Beads are poured into a toy turret through its roof. We need the lid.

Datum: the hinge axis, across the toy at the lid's front; the flat roof lies 2.2 mm below it in the middle, and 2.35 mm or more from the eyes outward.

- The opening runs from 2.8 mm ahead of the axis to 27.7 mm behind it, and is 23.6 mm wide. The rim of the bead hopper stands up through it, from 3.4 to 27.4 mm behind the axis, to 1.4 mm above the axis.
- The turret has two eyes on the axis, from 11.8 to 13.6 mm off the middle on each side. They reach 2 mm above the axis and 2 mm ahead of it, and each runs out behind in a sloping rib that ends 16.4 mm from the axis. They grip a 2 mm steel pin, 31.6 mm long and knurled near its right end, with 4 N mm of friction each.
- The lid opens 90 degrees, against a ridge whose face is 2.8 mm ahead of the axis, and must stay where it is left. The ridge is 15 mm wide and its top lies 0.8 mm above the axis; its edge is bevelled at 45 degrees, from 0.3 mm below the axis up.
- When the turret tilts, a cockpit comes close behind: stay within 34.5 mm of the axis.
- The roof falls away 27 mm from the middle. From 14.4 mm behind the axis it is only 32 mm wide, and it ends 32.4 mm behind the axis.
- Small wet hands use it; 100,000 a year.

To stay put, the lid must turn with the pin, since the friction is in the eyes. So the pin is pressed into the lid, in a hole of 1.97 mm. The hole is blind on the left, and the pin goes in from the right. Cheeks just outside the eyes hold it. A lid of about 3 g with its centre 16 mm from the axis pulls with 0.5 N mm, far below the 8 N mm of both eyes.

The lid is a shallow box in ABS with 1.3 mm walls (0.9 mm at the front, below the bevel), 32.6 mm wide, ending 33.7 mm behind the axis. It covers the opening, but for a gap of about 0.6 mm along the ridge and 1.4 mm on each side of it, and clears the cockpit. Two hollow wings at the front reach 26.5 mm from the middle. They give fingers little hold, since they lie close on the roof, which runs 0.5 mm past their ends. The lid is lifted at its rear edge, which stands 1.3 mm out over the end of the roof: against 8.5 N mm of friction and weight, that takes 0.25 N.

Its front heel is rounded about the axis to 2.15 mm, so it turns above the roof without rubbing. Pockets clear the eyes. Everything draws up and down except the pin's hole, which takes one slide.

CAD program (build123d, mm):

```python
"""Hatch. One moulding with its two barrel-shaped wings. It lifts at the rear and lies back against the ridge; the pin, gripped by the turret's slit eyes, keeps it open or shut.
X runs to the rear, y to the right, z up. The origin is the toy's: the hinge axis lies at x = 91.6, z = 147.2."""

import math
from build123d import *

SIDES = (1, -1)
CUT = Mode.SUBTRACT
THIN_WALL = 1.3
DRAFT = 1
LEAST_DRAFT = 0.6
PIN_PRESS = 0.03  # what the steel pin is larger than its hole; its knurl comes on top
PLAY = 0.2  # running clearance between mouldings
ROOF_Z = 145
HATCH_X, HATCH_HALF, HATCH_TOP = (89.45, 125.3), 16.3, 151.2
HATCH_BOSS = [(94, -5), (99, -10.5), (114, -10.5), (120, -5), (120, 5), (114, 10.5), (99, 10.5), (94, 5)]
WING = [(HATCH_X[0], 14), (HATCH_X[0], 26.5, 2), (104, 26.5, 2), (107, 22), (107, 14)]
WING_CROWN = (99.5, 148.4, 13)  # x and height of its crest, and its radius
HATCH_PIVOT = (91.6, 147.2)
HATCH_PIN = (2, 31.6)
HATCH_PIN_Y = -15.6
HATCH_EYE_D, HATCH_EYE_Y = 4, (11.8, 13.6)  # the turret's two eyes


def outline(*polygons):
    """A sketch of polygons; a corner with a third number is rounded to that radius."""
    with BuildSketch() as sketch:
        for corners in polygons:
            points = [corner[:2] for corner in corners]
            anticlockwise = sum(a[0] * b[1] - b[0] * a[1] for a, b in zip(points, points[1:] + points[:1])) > 0
            Polygon(*(points if anticlockwise else points[::-1]), align=None)
            for corner in corners:
                if len(corner) > 2:
                    fillet(sketch.vertices().sort_by_distance((*corner[:2], 0))[0], corner[2])
    return sketch.sketch


def oblong(u0, u1, v0, v1, r=0):
    return outline([(u, v, r) if r else (u, v) for u, v in ((u0, v0), (u1, v0), (u1, v1), (u0, v1))])


def circles(d, *centres, bore=0):
    with BuildSketch() as sketch:
        with Locations(*(centres or [(0, 0)])):
            Circle(d / 2)
            if bore:
                Circle(bore / 2, mode=CUT)
    return sketch.sketch


def slots(length, width, turn, *centres):
    with BuildSketch() as sketch:
        with Locations(*centres):
            SlotOverall(length, width, rotation=turn)
    return sketch.sketch


def shrunk(sketch, by):
    if not by:
        return sketch
    with BuildSketch() as smaller:
        add(sketch)
        offset(amount=-by, kind=Kind.INTERSECTION)
    return smaller.sketch


def across(axis, at):
    """The sketch plane square to an axis: (y, z) across x, (x, z) across y, (x, y) across z."""
    return {"x": Plane.YZ.offset(at), "y": Plane.XZ.offset(-at), "z": Plane.XY.offset(at)}[axis]


def prism(axis, sketch, start, end, draft=0):
    """The sketch, drawn at start, extruded along the axis to end; it narrows on the way by the draft."""
    way = Vector(*(math.copysign(name == axis, end - start) for name in "xyz"))
    faces = [face if face.normal_at().dot(way) > 0 else -face for face in (across(axis, start) * sketch).faces()]
    with BuildPart() as solid:
        extrude(faces, amount=abs(end - start), taper=draft)
    return solid.part


def feature(solid, mode=Mode.ADD, within=None, twin=False):
    """Adds a solid to the piece in hand, or cuts it out: only what lies within another, and with twin on both sides."""
    with BuildPart() as tool:
        add(solid)
        if twin:
            mirror(about=Plane.XZ)
        if within is not None:
            add(within, mode=Mode.INTERSECT)
    add(tool.part, mode=mode)


def pad(axis, sketch, start, end, draft=0, within=None, twin=False):
    feature(prism(axis, sketch, start, end, draft), Mode.ADD, within, twin)


def pocket(axis, sketch, start, end, draft=0, within=None, twin=False):
    feature(prism(axis, sketch, start, end, draft), CUT, within, twin)


def turned(profile, axis=Axis.Z):
    """A profile revolved about an axis: (r, z) about z, (x, r) about x, (r, y) about y."""
    with BuildPart() as solid:
        revolve((Plane.XZ if axis == Axis.Z else Plane.XY) * outline(profile), axis)
    return solid.part


def rod(axis, d, start, end, *centres, draft=0, lead=0):
    """Round bosses, pegs or holes of diameter d at end, wider toward start by the draft. lead: a chamfer on a peg's end, or if negative a hole's countersunk mouth at start."""
    length, r = abs(end - start), d / 2
    root = r + length * math.tan(math.radians(draft))
    foot = [(root - lead, 0), (root, -lead)] if lead < 0 else [(root, 0)]
    tip = [(r, length - lead), (r - lead, length)] if lead > 0 else [(r, length)]
    plane = across(axis, start)
    way = Vector(*(math.copysign(name == axis, end - start) for name in "xyz"))
    with BuildPart() as solid:
        with Locations(*(Plane(plane.from_local_coords(centre[:2]), plane.x_dir, way).location for centre in centres or [(0, 0)])):
            add(turned([(0, 0), *foot, *tip, (0, length)]))
    return solid.part


def boss(axis, d, start, end, *centres, draft=DRAFT, lead=0, within=None):
    feature(rod(axis, d, start, end, *centres, draft=draft, lead=lead), Mode.ADD, within)


def bore(axis, d, start, end, *centres, draft=0, lead=0, within=None):
    feature(rod(axis, d, start, end, *centres, draft=draft, lead=-lead), CUT, within)


def facet_planes(facets, inset=0):
    for point, normal in facets:
        for side in SIDES if normal[1] > 0 else (1,):
            yield Plane((point[0], side * point[1], point[2]), z_dir=(normal[0], side * normal[1], normal[2])).offset(-inset)


def faceted(x, z, facets, inset=0, y=(-100, 100), blend=0):
    """A block cut back to its facets, with the edges between them blended; with an inset, the room inside a wall of that thickness."""
    planes = list(facet_planes(facets, inset))
    with BuildPart() as block:
        pad("z", oblong(*x, *y), *z)
        for plane in planes:
            if any(plane.to_local_coords(corner.center()).Z > 0.001 for corner in block.vertices()):
                split(bisect_by=plane, keep=Keep.BOTTOM)
        if blend and not inset:
            fillet([edge for edge in block.edges() if between_facets(edge, planes)], blend)
    return block.part


def between_facets(edge, planes):
    """Whether the edge lies between two facets, and not on a seam."""
    middle = edge.center()
    return abs(middle.Y) > 0.001 and sum(abs(plane.to_local_coords(middle).Z) < 0.001 for plane in planes) > 1


def hatch_body(inset=0.0):
    x0, x1 = HATCH_X
    facets = [((0, 0, HATCH_TOP), (0, 0, 1)), ((0, HATCH_HALF, ROOF_Z), (0, 1, 0.04)), ((0, HATCH_HALF - 0.2, 148.8), (0, 1, 0.9)), ((x1, 0, ROOF_Z), (1, 0, 0.04)),
              ((x1 - 0.1, 0, 148.8), (1, 0, 0.6)), ((x0, 0, 148), (-1, 0, 1))]
    return faceted((x0 + 0.7 * inset, 130), (ROOF_Z + 0.05 - bool(inset), 160), facets, inset, y=(-20, 20))


(x, z), low = HATCH_PIVOT, ROOF_Z + 0.05
crest_x, crest_z, r = WING_CROWN
crown = (crest_x, crest_z - r)
wing = circles(2 * r, crown) + oblong(HATCH_X[0], crest_x, low, low + 1.1)
heel = oblong(x - 5, x, low - 1, z) - circles(2 * (z - low), HATCH_PIVOT)
with BuildPart() as hatch:
    add(hatch_body())
    pad("z", outline(WING), low, 150, 3, within=prism("y", wing, -30, 30), twin=True)
    pad("z", outline(HATCH_BOSS), HATCH_TOP, HATCH_TOP + 2.4, 35)
    pocket("z", shrunk(outline(HATCH_BOSS), 3), HATCH_TOP + 2.4, HATCH_TOP + 1.4, 30)
    pad("z", slots(6.5, 1.1, 90, *((103.5 + 2.4 * k, 0) for k in range(3))), HATCH_TOP + 1.4, HATCH_TOP + 2)
    boss("z", 1.6, HATCH_TOP + 1.4, HATCH_TOP + 1.8, (113.5, 0))
    add(hatch_body(THIN_WALL), mode=CUT)
    pocket("z", shrunk(outline(HATCH_BOSS), 2.2), HATCH_TOP - THIN_WALL, HATCH_TOP + 0.1, 20)
    pocket("z", oblong(crest_x - 6, crest_x + 5.5, HATCH_HALF + 1, 25, 1), low, crest_z, 3, within=prism("y", circles(2 * (r - THIN_WALL), crown), -30, 30), twin=True)
    pad("z", oblong(x - 1.5, x + 2.4, HATCH_EYE_Y[1] + 0.1, HATCH_HALF - 0.6), 150, low, LEAST_DRAFT, within=hatch_body(), twin=True)  # cheeks for the pin
    pocket("z", oblong(x - 3, x + 2.4, HATCH_EYE_Y[0] - PLAY, HATCH_EYE_Y[1] + PLAY), low, z + HATCH_EYE_D / 2 + 0.3, LEAST_DRAFT, twin=True)
    pocket("y", heel, -30, 30)
    bore("y", HATCH_PIN[0] - PIN_PRESS, 30, HATCH_PIN_Y, HATCH_PIVOT)

result = hatch.part
```
